The rear body of a sewer camera carries its rotating front and hangs between two lift plates; 60 a year, watertight to 34 m. Measured back from the rotating seam and from the tube's axis, an 88 mm plug with an O-ring enters from 18 to 35 mm, a 118 mm steel band of 108 mm bore covers the joint up to 34 mm and is held by four M3 screws at 28 mm, a 22 mm motor centred 29.5 mm up reaches 119 mm, a sealed lid (92 to 138 mm, 74 mm wide) closes 46 mm up with M3 screws at 99 and 131 mm, 31.5 mm to each side, and the plates lie 86 mm apart with M5 screws at 107 and 131 mm (30 mm down) and 120 mm (17 mm up) and an M8 pivot at 132.4 mm on the axis, loaded with 600 N. It also takes an M10 × 1 valve on top at 68 mm and an M12 × 1.5 connector in its rear, and must end before 155 mm.

Most of this is a round body with one bore, so I turn it from aluminium bar and mill the rest. The 88 mm bore runs from the joint to 85 mm, and a 107.94 mm step centres the band flush with the 118 mm skin. The bore leaves a 15 mm wall, and 10 mm under the band; pressure alone would need far less: 0.34 × 54 / 10 = 1.8 MPa.

Behind the bore the body stays solid, because the plates' screws need depth. A 48 × 32 mm room sunk from the lid's seat leaves 19 mm to each flat. The M8 holes, 17 mm deep with their drill lead, stay closed, so no screw needs a seal. A passage 44 mm wide joins room and bore for the motor and leads.

The lid's O-ring lies in a groove round the room, inside the screws. The connector enters the same room from the rear face at 140 mm, and the spare length of its lead coils up under the lid.

The part in FreeCAD (millimetres):

```python
"""Camera base."""

import math
import FreeCAD as App
import Part
from FreeCAD import Vector

PITCH = {1.6: 0.35, 2: 0.4, 2.5: 0.45, 3: 0.5, 4: 0.7, 5: 0.8, 6: 1, 8: 1.25, 10: 1.5}  # ISO 261 coarse
GROOVE = {1.5: (2, 1.15), 2: (2.6, 1.5)}  # O-ring cord: width and depth of its groove
SEAL_LAND = 2.5  # from a room's wall to the middle of its O-ring groove
ARM = 180
LIFT_ANGLE = 75
LINK_AT = (121, 21)
REACH = -ARM * math.cos(math.radians(LIFT_ANGLE))
CAMERA_D, SEAM_Y = 118, -58
CAMERA_R = CAMERA_D / 2
LINK_PIVOT = (LINK_AT[0] + REACH - SEAM_Y, 0)
BAND_Y, BAND_BORE, BAND_JOINT, BAND_SCREW_Y, BAND_SCREW_ANGLE = (4, 34), 108, 18, (11, 28), (40, 0)
BASE_END, BASE_BORE, BASE_BORE_END, FLAT_X, FLAT_Y = 140, 88, 85, 43, 90
HATCH_Z = 46
HATCH_Y = (92, 138)
HATCH_ROOM = (48, 32)
HATCH_MID = sum(HATCH_Y) / 2
HATCH_FLOOR = -20
PASSAGE_X = 22
PASSAGE_Z = (-20, 41.5)
PASSAGE_END = 104
HATCH_SCREWS = [(x, HATCH_MID + y) for x in (-31.5, 31.5) for y in (-16, 16)]
KNOB_Y, CONNECTOR_AT = 68, (-13, 27)
CHEEK_SCREWS = ((107, -30), (131, -30), (120, 17))
SEAM_GAP = 0.3


def polar(r, angle):
    return (r * math.cos(math.radians(angle)), r * math.sin(math.radians(angle)))


def outline(points):
    """A polygon with square corners; a third number at a corner is its radius, or, if negative, its chamfer."""
    corners = []
    for i, point in enumerate(points):
        p = Vector(point[0], point[1], 0)
        size = point[2] if len(point) > 2 else 0
        before, after = points[i - 1], points[(i + 1) % len(points)]
        u = (Vector(before[0], before[1], 0) - p).normalize()
        v = (Vector(after[0], after[1], 0) - p).normalize()
        middle = p + (u + v) * (abs(size) * (1 - math.sqrt(0.5)))
        corners.append((p + u * abs(size), middle, p + v * abs(size), size))
    edges = []
    for i, (start, middle, end, size) in enumerate(corners):
        edges.append(Part.LineSegment(corners[i - 1][2], start).toShape())
        if size > 0:
            edges.append(Part.Arc(start, middle, end).toShape())
        elif size < 0:
            edges.append(Part.LineSegment(start, end).toShape())
    return Part.Face(Part.Wire(edges))


def drilled(d, depth, at, way):
    return Part.makeCylinder(d / 2, depth, at, way)


def tapped(size, depth, at, way):
    """A blind thread, drilled on for the tap's lead."""
    pitch = PITCH[size]
    return [
        drilled(size, depth, at, way),
        drilled(round(size - pitch + 0.001, 1), depth + 1.5 * pitch + 0.1, at, way),
    ]


BAND_SCREWS = [(y, angle + 90 * k) for y, angle in zip(BAND_SCREW_Y, BAND_SCREW_ANGLE) for k in range(4)]
BASE_PROFILE = [(BASE_BORE / 2, BAND_JOINT, -1), ((BAND_BORE - 0.06) / 2, BAND_JOINT, -0.5), ((BAND_BORE - 0.06) / 2, BAND_Y[1]), (CAMERA_R, BAND_Y[1], -0.3), (CAMERA_R, BASE_END, -2), (0, BASE_END), (0, BASE_BORE_END), (BASE_BORE / 2, BASE_BORE_END)]


def hatch_room(depth, more=0):
    x, y, r = HATCH_ROOM[0] / 2 + more, HATCH_ROOM[1] / 2 + more, 9.5 + more
    face = outline([(-x, HATCH_MID - y, r), (x, HATCH_MID - y, r), (x, HATCH_MID + y, r), (-x, HATCH_MID + y, r)])
    return face.translated(Vector(0, 0, HATCH_Z)).extrude(Vector(0, 0, -depth))


def seal_groove(cord):
    """The groove of an O-ring around the room under the hatch."""
    width, depth = GROOVE[cord]
    return hatch_room(depth, SEAL_LAND + width / 2).cut(hatch_room(depth, SEAL_LAND - width / 2))


def passage():
    """From the base's bore to the room under the hatch, for the roll motor and the leads."""
    face = outline([(PASSAGE_X, PASSAGE_Z[0], 9.5), (PASSAGE_X, PASSAGE_Z[1], 16), (-PASSAGE_X, PASSAGE_Z[1], 16), (-PASSAGE_X, PASSAGE_Z[0], 9.5)])
    face = face.rotated(Vector(0, 0, 0), Vector(1, 0, 0), 90).translated(Vector(0, BASE_BORE_END, 0))
    return face.extrude(Vector(0, PASSAGE_END - BASE_BORE_END, 0))


def make_camera_base():
    base = outline(BASE_PROFILE).revolve(Vector(0, 0, 0), Vector(0, 1, 0), 360)
    cuts = []
    for s in (1, -1):
        corner = Vector(FLAT_X if s > 0 else -CAMERA_D, FLAT_Y, -CAMERA_D)
        cuts.append(Part.makeBox(CAMERA_D - FLAT_X, BASE_END + 1 - FLAT_Y, 2 * CAMERA_D, corner))
        inward = Vector(-s, 0, 0)
        for y, z in CHEEK_SCREWS:
            cuts += tapped(5, 11.3, Vector(s * FLAT_X, y, z), inward)
        cuts += tapped(8, 15, Vector(s * FLAT_X, *LINK_PIVOT), inward)

    hatch_start = HATCH_Y[0] - SEAM_GAP
    cuts.append(Part.makeBox(CAMERA_D, BASE_END + 1 - hatch_start, CAMERA_R, Vector(-CAMERA_R, hatch_start, HATCH_Z)))
    cuts.append(hatch_room(HATCH_Z - HATCH_FLOOR))
    cuts.append(seal_groove(1.5))
    cuts.append(passage())

    down = Vector(0, 0, -1)
    for x, y in HATCH_SCREWS:
        cuts += tapped(3, 6.8, Vector(x, y, HATCH_Z), down)
    knob = Vector(0, KNOB_Y, CAMERA_R)
    cuts.append(drilled(23, 1.5, knob, down))
    cuts.append(drilled(10, CAMERA_R - BASE_BORE / 2 + 1, knob, down))  # M10 x 1
    cuts.append(drilled(12, 12, Vector(CONNECTOR_AT[0], BASE_END, CONNECTOR_AT[1]), Vector(0, -1, 0)))  # M12 x 1.5
    for y, angle in BAND_SCREWS[4:]:
        x, z = polar(BAND_BORE / 2, angle)
        cuts += tapped(3, 6.6, Vector(x, y, z), Vector(-x, 0, -z))

    for tool in cuts:
        base = base.cut(tool)
    return base.removeSplitter()


result = make_camera_base()
Part.show(result)
```
